Each rotor pod of a small quadcopter wears a coloured cap, which fills the space between the frame and a propeller guard. The retailer picks the colour.

Origin: the rotor axis, in the face that the guard lies against; x along the guard, z toward the frame (mm).
- The frame's flat face is at z 5.7.
- A shaft tube, 6.1 across, passes through on the axis, with a key 1.3 along x and 8.2 across.
- A 1.4 mm screw at x 5.3 clamps guard and cap to a frame boss that ends at z 1.2.
- The guard passes on bumps at 1 m/s from a 100 g craft.
- Keep within 13 of the axis.

Quantity: 200,000 a year.

A visible colour part that is clamped and knocked can be ABS, injection moulded: glossy, and stiff enough under a screw.

The floor is 1.2 mm thick, exactly the gap between the boss and the guard. The screw therefore squeezes solid material and cannot dish the cap. The side walls have the same thickness, so the part cools evenly.

In plan it is a rounded, tapered shape with a short lobe at the back. The walls flare by 0.7 mm over the 5.7 mm height, about 7°, so it leaves the mould easily and is widest at the frame.

The tube's hole is 6.3 mm, with a slot of 1.5 × 8.4 mm across it for the key. The key sets the cap's direction and stops it turning, so one 1.7 mm screw hole is enough.

CAD program (CadQuery, mm):

```python
"""Pod cap."""

import math
import cadquery as cq

CAP_WALL = 1.2
DECK = 29
CLEAR_D = 1.7
GUARD_SCREW_R, GUARD_KEY = 5.3, (1.3, 8.2)  # its screw, and the keys on the tube that stop it turning
TUBE_D = 5.9
POD_CAP, POD_CAP_Z, POD_CAP_FLARE = [(10, 0), (4.2, 7.3), (-5.3, 7), (-8.8, 0)], 23.3, 0.7
POD_CAP_TAIL, POD_CAP_TAIL_W = (-9.3, -11.2), 5.6      # the lobe at the back, toward -x: its end at the floor and at the rim


def inset(points, by):
    """The outline moved inward by that much, with sharp corners."""
    turn = math.copysign(1, sum(a[0] * b[1] - a[1] * b[0] for a, b in zip(points, points[1:] + points[:1])))
    moved = []
    for before, here, after in zip(points[-1:] + points[:-1], points, points[1:] + points[:1]):
        a, b = (cq.Vector(p[1] - q[1], q[0] - p[0]).normalized() * turn for p, q in ((before, here), (here, after)))
        moved.append((cq.Vector(*here) + (a + b) * (by / (1 + a.dot(b)))).toTuple()[:2])
    return moved


def pod_cap_body(depth=0.0):
    outline = [*POD_CAP, *((u, -v) for u, v in reversed(POD_CAP[1:-1]))]
    height = DECK - POD_CAP_Z
    crown, rim = POD_CAP_TAIL
    sections, tails = [], []
    for z in (depth, height + depth):
        flare = POD_CAP_FLARE * z / height
        points = inset(outline, depth - flare)
        section = cq.Sketch().polygon(points + points[:1]).vertices().fillet(2.6 - depth + flare)
        sections.append(section.moved(cq.Location(cq.Vector(0, 0, z))))

        grow = flare - depth
        length = -crown + (crown - rim) * z / height - depth
        tail = cq.Sketch().rect(length, POD_CAP_TAIL_W + 2 * grow).vertices().fillet(2 + grow)
        tails.append(tail.moved(cq.Location(cq.Vector(-length / 2, 0, z))))
    body = cq.Workplane("XY").placeSketch(*sections).loft(ruled=True)
    return body.union(cq.Workplane("XY").placeSketch(*tails).loft(ruled=True))


openings = (
    cq.Sketch()
    .circle(TUBE_D / 2 + 0.2)
    .rect(GUARD_KEY[0] + 0.2, GUARD_KEY[1] + 0.2)
    .push([(GUARD_SCREW_R, 0)])
    .circle(CLEAR_D / 2)
    .reset()
)

cap = (
    pod_cap_body()
    .cut(pod_cap_body(CAP_WALL))
    .cut(cq.Workplane("XY").placeSketch(openings).extrude(CAP_WALL))
)

result = cap
```
